Holds the free end of a folded drone arm during transport. Each clip sits on a hinge and catches the neighbouring arm. Datum: hinge centre on the arm's axis, x outward, y toward the clip, z up.

- Mounting face: y = 30, from x = −7 to 8 and z = ±19, with M3 threads at x = 0.5, z = ±13.5
- Caught part: the bare end of a level 40 mm tube at axis height; with a motor on, an arm is parked short of the clip. It swings in from larger y, and its end centre stops at x = −8, y = 47. From there the tube runs back toward −x and +y, at 48° to the x axis
- Must snap in and out by hand and press on the tube at rest, without rattle
- Used daily, outdoors
- Nothing may reach beyond y = 70
- Quantity: 16,000 a year

The tube's underside passes 20 mm below the axis, so a springy tongue underneath can catch it. One moulded angle does both jobs: an upright leg on the mounting face and a flat tongue out to y = 62.

The tongue's top lies at z = −19. The resting tube presses it down by about 0.9 mm, which stops rattle. Near the tip a rounded bead, 1.4 mm high before rounding, makes the snap.

Passing the bead bends the tongue by up to 2.1 mm. Over 23 mm of free length at 2.5 mm thickness, the strain is 1.5 × 2.5 × 2.1 / 23² = 1.5 %. The resting tube strains it more, since it bears at y = 48, only 13 mm from the bend: 1.5 × 2.5 × 0.9 / 13² = 2.0 %, for as long as the arm stays folded. Unfilled PA6 takes both every day, though creep will weaken the press on the tube; a glass-filled grade would have little in reserve. The inner bend has a 2.5 mm radius, since the strain peaks there.

The clip is 15 mm wide, like its seat. The mould parts at mid-width, so the whole profile lies in the tool and only the two screw holes need a slide. The snap force remains to be tested, and so does the press that is left after long, hot storage with the arms folded.

The model, in FreeCAD:

```python
"""Arm clip. A flat, springy tongue; the end of the neighbouring tube rides over its bead and stays pressed on the flat behind it."""

import math

import FreeCAD as App
import Part
from FreeCAD import Vector

RIB_DRAFT = 0.6
CLEAR = {3: 3.4, 4: 4.5, 5: 5.5}  # clearance holes
FLANGE_X = (-7, 8)
BLOCK_Y, BLOCK_Z = 30, 19
CLIP_W, CLIP_T, CLIP_SCREW_Z, CLIP_BEND_R = 15, 2.5, 13.5, 2.5
TONGUE_Z, TONGUE_TIP = -19, 62  # its flat top, which a folded tube presses down by 0.9, and its reach
TONGUE_BEAD = (54, 58, 1.4)  # foot, crest and height of the catch at its tip

y, top, under, (foot, crest, rise) = BLOCK_Y, TONGUE_Z, TONGUE_Z - CLIP_T, TONGUE_BEAD

# (y, z) and fillet radius of each corner of the side profile
side = [
    ((y, BLOCK_Z - 1), 0),
    ((y, under), CLIP_BEND_R + CLIP_T),
    ((TONGUE_TIP, under), 1.2),
    ((TONGUE_TIP, top - 0.6), 0),
    ((crest, top + rise), 3),
    ((foot, top), 8),
    ((y + CLIP_T, top), CLIP_BEND_R),
    ((y + CLIP_T, BLOCK_Z - 1), 0),
]


def side_wire(x, inset):
    """The side profile at x, with its outline moved inwards by inset."""
    points = [Vector(x, *corner) for corner, radius in side]
    bends = []
    for i, (corner, radius) in enumerate(side):
        before = (points[i] - points[i - 1]).normalize()
        after = (points[(i + 1) % len(points)] - points[i]).normalize()
        turn = before.cross(after).x  # positive at outer corners, negative at inner ones
        point = points[i] + (after - before) * (inset / turn)
        if radius:
            radius -= math.copysign(inset, turn)
            half = before.getAngle(after) / 2
            reach = radius * math.tan(half)
            middle = point + (after - before).normalize() * (radius / math.cos(half) - radius)
            bends.append([point - before * reach, middle, point + after * reach])
        else:
            bends.append([point])
    edges = []
    for i, bend in enumerate(bends):
        edges.append(Part.LineSegment(bends[i - 1][-1], bend[0]).toShape())
        if len(bend) == 3:
            edges.append(Part.Arc(*bend).toShape())
    return Part.Wire(edges)


# widest in the middle, drafted towards both sides
middle_x = sum(FLANGE_X) / 2
inset = CLIP_W / 2 * math.tan(math.radians(RIB_DRAFT))
clip = Part.makeLoft(
    [
        side_wire(middle_x - CLIP_W / 2, inset),
        side_wire(middle_x, 0),
        side_wire(middle_x + CLIP_W / 2, inset),
    ],
    True,
    True,
)

for s in (1, -1):
    hole = Part.makeCylinder(
        CLEAR[3] / 2, 3 * CLIP_T, Vector(middle_x, y - 1.5 * CLIP_T, s * CLIP_SCREW_Z), Vector(0, 1, 0)
    )
    clip = clip.cut(hole)

result = clip
Part.show(result)
```
